It joins motor, cell and circuit board of a tiny robot into one unit that lifts out of the frame. Datum: centre of the frame's top, wheel toward −y.
- Frame: seat 0.8 mm deep, 13.4 wide from y −6.7 to −0.7, then 8.6 wide to 7.5. Two lugs 6.4 apart stand at y −0.7 to 2.7, 3.1 high. An M1.6 × 8 screw crosses them at y 1, z 1.5 and threads into this part.
- Motor: 6 mm across, axis z −2.85, y −2.7 to 7.3, glued; warms with 0.3 W if jammed.
- Tyre: 10.7 mm, same axis, y −6.2 to −3.
- Cell: 7.5 × 12 mm, axis z 9, y −5.8 to 6.2, slid in from the front.
- Board: 0.8 mm thick, rising 6° to the rear. Its tongue, 3.6 × 1.2 mm, starts at y 6.9, z 15.8 and must take 5 N up or down.
- 40 a year.

The motor's warmth rules out PLA, so this is PETG, printed upright. At 40 a year a mould wouldn't pay.

A 6 mm column fits between the lugs with 0.2 mm a side, then flares at 45° into the cell's cradle, so it prints without support. Below, a shallow saddle takes the motor's glue. In front, an arch with an 11 mm tunnel spans the tyre and leaves about 0.9 mm above it.

The cradle is a half-round trough 7.9 mm wide, open at the front. The cell slides in until it meets a 1 mm back wall. From that wall a post 6 mm wide leans back past the board's edge, with a 4 × 1 mm slot for the tongue. Pulling up loads the bar over the slot, about 0.9 mm high and 1 mm thick: (5 × 4 / 8) / (1 × 0.9² / 6) = 19 MPa, against some 45 for PETG.

The screw's 1.25 mm core hole runs right across the column and is drilled clear and tapped.

The model, in CadQuery:

```python
"""Holder."""

import math
import cadquery as cq

PINS = 9
PITCH = 360 / PINS
STAR_R = 18
RING_H = 6
HEAD_L, HEAD_W = 1.6, 2.3
HEAD_R = STAR_R - HEAD_L / 2
WALL, POCKET_WALL = 1, 0.9
WELL_REAR = -1.9
SEAT_H = 0.8  # depth of the holder's seat
LUG_L = 3.4
SCREW_D = 1.6
SCREW_Z = 1.5
SCREW_PITCH = 0.35
BOND = 0.1  # glue line
PLAY = 0.4  # across a printed seat
TYRE_D, TYRE_W = 10.5, 3.2
WHEEL_FRONT = -6.2
TILT = 6
MOTOR_D = 6
HOLDER_FRONT, HOLDER_REAR = -6.3, 7.3
HOLDER_W, HOLDER_H, FLARE_H = 9.8, 9.2, 4.8
ARCH_W, ARCH_H, ARCH_REAR = 13, 4.3, WELL_REAR + WALL
TUNNEL_W, TUNNEL_H = 11, 3.4
POST_W = 6  # behind the cell; it holds the board against the plug
SLOT_PLAY = 0.2  # over the board's tongue
CELL_D, CELL_L = 7.5, 12
CELL_Y, CELL_Z = -5.8, 15
BOARD_L = 16
BOARD_T = 0.8
TONGUE_W = 3.6
TONGUE_L = 1.2
BOARD_Y, BOARD_Z = -1.1, 21


def sin(angle):
    return math.sin(math.radians(angle))


def cos(angle):
    return math.cos(math.radians(angle))


def tan(angle):
    return math.tan(math.radians(angle))


HEEL_PIN = 90 - PITCH / 2
HEEL_Y = HEAD_R * sin(HEEL_PIN) + math.hypot(HEAD_L / 2 * sin(HEEL_PIN), HEAD_W / 2 * cos(HEEL_PIN))
WHEEL_REAR = WHEEL_FRONT + TYRE_W
AXLE_Z = TYRE_D / 2 - (HEEL_Y - WHEEL_REAR) * tan(TILT)
POCKET_W = MOTOR_D + PLAY
FRAME_W = POCKET_W + 2 * POCKET_WALL
CRADLE_W = CELL_D + PLAY
COLUMN_W = POCKET_W - PLAY
CELL_STOP = CELL_Y + CELL_L + BOND
SCREW_Y = ARCH_REAR + PLAY / 2 + LUG_L / 2


def across(y, z=0):
    """The plane square to the motor's axis at y: x to the right, z up; it extrudes toward the wheel."""
    return cq.Workplane("XZ", origin=(0, y, z))


flare = (HOLDER_W - COLUMN_W) / 2
on_board = cq.Location((0, BOARD_Y, BOARD_Z - RING_H), (1, 0, 0), TILT) * cq.Location((0, BOARD_L / 2, 0))
post_h = (on_board.toTuple()[0][2] - HOLDER_H) / cos(TILT) + BOARD_T + SLOT_PLAY + WALL

# Column that flares at 45 degrees into the cell's cradle
holder = (
    across(HOLDER_REAR)
    .polyline([(0, -SEAT_H), (COLUMN_W / 2, -SEAT_H), (COLUMN_W / 2, FLARE_H - flare), (HOLDER_W / 2, FLARE_H),
               (HOLDER_W / 2, HOLDER_H), (0, HOLDER_H)])
    .mirrorY()
    .extrude(HOLDER_REAR - HOLDER_FRONT)
)

# Wheel arch, open at the front, and the foot that stands on the pocket's walls
for width, height in ((ARCH_W, ARCH_H), (HOLDER_W, FLARE_H)):
    holder = holder.union(
        across(ARCH_REAR, -SEAT_H)
        .rect(width, SEAT_H + height, centered=(True, False))
        .extrude(ARCH_REAR - HOLDER_FRONT)
    )
holder = holder.union(
    across(HOLDER_REAR, -SEAT_H)
    .rect(FRAME_W, SEAT_H, centered=(True, False))
    .extrude(HOLDER_REAR - SCREW_Y - (LUG_L + PLAY) / 2)
)
holder = holder.cut(
    across(WELL_REAR, -SEAT_H)
    .rect(TUNNEL_W, SEAT_H + TUNNEL_H, centered=(True, False))
    .extrude(WELL_REAR - HOLDER_FRONT)
)

# Saddle for the motor, whose cap is flush with the holder's back
holder = holder.cut(
    across(HOLDER_REAR, AXLE_Z - RING_H - BOND / 2)
    .circle(MOTOR_D / 2 + BOND)
    .extrude(HOLDER_REAR - HOLDER_FRONT)
)

# Cradle for the cell, which stops against the back wall
holder = holder.cut(
    across(CELL_STOP, CELL_Z - RING_H + (PLAY - BOND) / 2)
    .moveTo(-CRADLE_W / 2, 0)
    .threePointArc((0, -CRADLE_W / 2), (CRADLE_W / 2, 0))
    .lineTo(CRADLE_W / 2, CELL_D)
    .lineTo(-CRADLE_W / 2, CELL_D)
    .close()
    .extrude(CELL_STOP - HOLDER_FRONT)
)

# Post, leaning back past the board's edge, with the slot for its tongue
lean, rise = post_h * sin(TILT), post_h * cos(TILT)
holder = holder.union(
    cq.Workplane("YZ")
    .polyline([(CELL_STOP, HOLDER_H), (HOLDER_REAR, HOLDER_H),
               (HOLDER_REAR + lean, HOLDER_H + rise), (CELL_STOP + lean, HOLDER_H + rise)])
    .close()
    .extrude(POST_W / 2, both=True)
)
holder = holder.cut(
    cq.Workplane(cq.Plane(on_board))
    .box(TONGUE_W + PLAY, 2 * TONGUE_L, BOARD_T + SLOT_PLAY, centered=(True, False, False))
)

# Core hole of the thread for the module's screw
holder = holder.cut(
    cq.Workplane("YZ", origin=(0, SCREW_Y, SCREW_Z))
    .circle((SCREW_D - SCREW_PITCH) / 2)
    .extrude(COLUMN_W / 2, both=True)
)

result = holder
```
